- A curved fang for a spider's head. Two are fitted, left and right, and one shape should serve both.
- Datum: the middle of the flat seat in the head; x points forward.
- Seat: 18.4 mm wide, sunk in soft skin that reaches about 11 mm forward on the inner side. A hole behind it is 6.2 mm wide and 13 mm deep. The fang stays in for good.
- Position: seats 19 mm either side of the head's middle. Each fang is turned 12° about x, so that its tip leans inward.
- A water mist leaves along the middle, between the fangs. Keep 8 mm clear of the middle plane.
- Load: knocks in handling. 200 a year.

The fang is small, curved and ringed, and 200 a year do not pay for a mould. It is printed in tinted resin, which shows fine detail and needs no paint.

The shape is symmetrical about the plane of its curve, so the same piece fits both sides and only the turn about the peg differs. The peg is 6 mm thick and 12 mm long, which leaves 0.1 mm all round and 1 mm at the end for glue.

An 18 mm collar stands in the seat. Just ahead of it, the first ring swells to about 19.6 mm and presses into the soft skin on the inner side, which hides the joint there. From a round knuckle the fang then curves down 25 mm and tapers to a tip 2.4 mm thick, blunt enough not to prick or snap at once. With the 12° lean, the two tips stay about 25 mm apart, and the mist passes between them.

The part in FreeCAD (millimetres):

```python
"""Fang."""

import FreeCAD as App
import Part
from FreeCAD import Vector

FANG_ROOT = 9
PEG_D = 6
PEG_L = 12
FANG_PATH = ((0, 0), (24, 0), (40, -12), (43, -25))


def horn(path, radii):
    """A round, tapering solid along a flat path; the radii are spread evenly along it."""
    steps = 12
    up = Vector(0, 0, 1)
    sections = []
    for i in range(steps + 1):
        t = i / steps * (len(radii) - 1)
        k = min(int(t), len(radii) - 2)
        size = radii[k] + (radii[k + 1] - radii[k]) * (t - k)
        u = path.getParameterByLength(path.Length * i / steps)
        along = path.tangentAt(u)
        place = App.Placement(path.valueAt(u), App.Rotation(up, along.cross(up), along, "ZXY"))
        sections.append(Part.Wire(Part.makeCircle(size).transformed(place.toMatrix())))
    return Part.makeLoft(sections, True, False, False, 8)


root, knuckle, bow, tip = [Vector(x, y, 0) for x, y in FANG_PATH]

outline = Part.makePolygon([
    Vector(knuckle.x - 6, FANG_ROOT - 1, 0),
    Vector(knuckle.x - 6, 0, 0),
    Vector(-PEG_L, 0, 0),
    Vector(-PEG_L, PEG_D / 2 - 0.5, 0),
    Vector(0.5 - PEG_L, PEG_D / 2, 0),
    Vector(root.x, PEG_D / 2, 0),
    Vector(root.x, FANG_ROOT, 0),
    Vector(6, FANG_ROOT, 0),
])
swell = Part.Arc(Vector(6, FANG_ROOT, 0), Vector(9, FANG_ROOT + 0.8, 0), Vector(12, FANG_ROOT - 0.4, 0)).toShape()
neck = Part.Arc(Vector(12, FANG_ROOT - 0.4, 0), Vector(15, FANG_ROOT + 0.3, 0), Vector(knuckle.x - 6, FANG_ROOT - 1, 0)).toShape()
profile = Part.Face(Part.Wire(outline.Edges + [swell, neck]))
part = profile.revolve(Vector(0, 0, 0), Vector(1, 0, 0), 360)

start = Vector(knuckle.x - 4, -1, 0)
part = part.fuse(Part.makeSphere(FANG_ROOT - 0.3, start))
part = part.fuse(horn(Part.Arc(start, bow, tip).toShape(), (7.8, 7.4, 6, 4, 1.2)))

result = part.removeSplitter()
Part.show(result)
```
